A drone's 13.5 kg battery drops in between two guides, one on each frame rail, and rests on them. Heights are from the rail's mid-height; depths are from its inner face.

- The battery's side stands 40 mm from the rail. Its rib is 23 mm wide and 12 mm proud, and its foot must rest at −43 mm.
- A latch in the rib, 15 mm wide and 11 mm high, springs out 4 mm further, centred at +2 mm.
- Two M5 screws come through the rail, 17 mm either side of centre, at +16 mm.
- A 10 mm hose runs along the rail, its axis 6.5 mm from the face at −1 mm.
- Load: 66 N each at rest; at full thrust 120 N with the spray tank full, 250 N with it empty.
- The operator lowers the battery by hand, often in gloves.
- Wet, dusty, outdoors. 400 needed a year.

The guide needs a groove from above, a latch notch inside it, a hose passage across the back and screw seats from behind. A mould would need slides for these, so at 400 a year I print it in PA12 powder.

The body is 39 mm deep, which leaves 1 mm to the battery. The groove is 24 mm wide and 12 mm deep, and ends on a 6 mm floor that carries the 250 N at about 11 MPa, where PA12 bears over 40. Over the top 12 mm it widens to 38 mm, and the front edge is bevelled, so the battery finds its way in. The notch is 16 × 12 mm and 5 mm deep.

An upright shaft and two side pockets take out material that carries little. A 14 mm high channel lets the hose pass against the rail. Two 6.4 mm holes, 13 mm deep, take threaded inserts for the screws. An M5 heat-set insert is about 7 mm over its knurl, so a 6 mm hole would be 0.4 mm too tight.

CAD program (CadQuery, mm):

```python
"""Battery guide. Its back lies on the rail at y = 0, and z is measured from the ground, with the rail's mid-height at 522; the pack's side rib slides down the groove to its floor, and the pack's latch catches in the notch."""

import cadquery as cq

ARM_Z = 522  # the rail's mid-height above the ground
BOX_W = 30
RAIL_Y = 200
SIDE_BOLT_Z = 16  # bolts across the rails pass above or below the cables
RAIL_IN = RAIL_Y - BOX_W / 2
GUIDE_W = 50
GUIDE_Z = (473, 553)
GUIDE_BOLTS = (-17, 17)
PACK_W = 290
BAY_HALF, GUIDE_FLOOR, GUIDE_NOTCH, GUIDE_LEAD_IN = PACK_W / 2 + 1, 479, (518, 530), (6, 12)
GUIDE_WAY = (178.5, 521)  # the hose's axis: from the drone's middle, and above the ground


def oblong(x0, x1, y0, y1, r=0):
    sketch = cq.Sketch().push([((x0 + x1) / 2, (y0 + y1) / 2)]).rect(x1 - x0, y1 - y0).reset()
    return sketch.vertices().fillet(r).reset() if r else sketch


def pad(sketch, z0, z1, on="XY"):
    """Extrudes a sketch on a plane from z0 to z1."""
    return cq.Workplane(on).workplane(offset=z0).placeSketch(sketch).extrude(z1 - z0)


reach = BAY_HALF - RAIL_IN
guide = pad(oblong(-GUIDE_W / 2, GUIDE_W / 2, reach, 0, 3), *GUIDE_Z)
guide = guide.cut(pad(oblong(-12, 12, reach - 5, reach + 12, 2), GUIDE_FLOOR, GUIDE_Z[1]))
guide = guide.cut(pad(oblong(-8, 8, reach + 12, reach + 17), *GUIDE_NOTCH))
funnel = (
    cq.Workplane("XY")
    .workplane(offset=GUIDE_Z[1] - 12)
    .placeSketch(
        oblong(-12, 12, reach - 5, reach + 12, 2),
        oblong(-19, 19, reach - 5, reach + 18, 2).moved(cq.Location((0, 0, 12))),
    )
    .loft(ruled=True)
)
guide = guide.cut(funnel)
lead_in = (
    cq.Workplane("YZ")
    .polyline([(reach, GUIDE_Z[1] - GUIDE_LEAD_IN[1]), (reach + GUIDE_LEAD_IN[0], GUIDE_Z[1]), (reach, GUIDE_Z[1])])
    .close()
    .extrude(GUIDE_W, both=True)
)
guide = guide.cut(lead_in)
guide = guide.cut(pad(oblong(-10, 10, reach + 21, -3, 2), *GUIDE_Z))
for s in (1, -1):
    guide = guide.cut(pad(oblong(reach + 4, -16, GUIDE_Z[0] + 4, GUIDE_Z[1] - 14, 3), s * 15, s * GUIDE_W, "YZ"))
guide = guide.cut(pad(oblong(-13, 5, GUIDE_WAY[1] - 7, GUIDE_WAY[1] + 7, 3), -GUIDE_W, GUIDE_W, "YZ"))
bolts = (
    cq.Workplane("XZ")
    .pushPoints([(x, ARM_Z + SIDE_BOLT_Z) for x in GUIDE_BOLTS])
    .circle(6.4 / 2)
    .extrude(13)
)
guide = guide.cut(bolts)  # for M5 heat-set inserts, about 7 over the knurl

result = guide
```
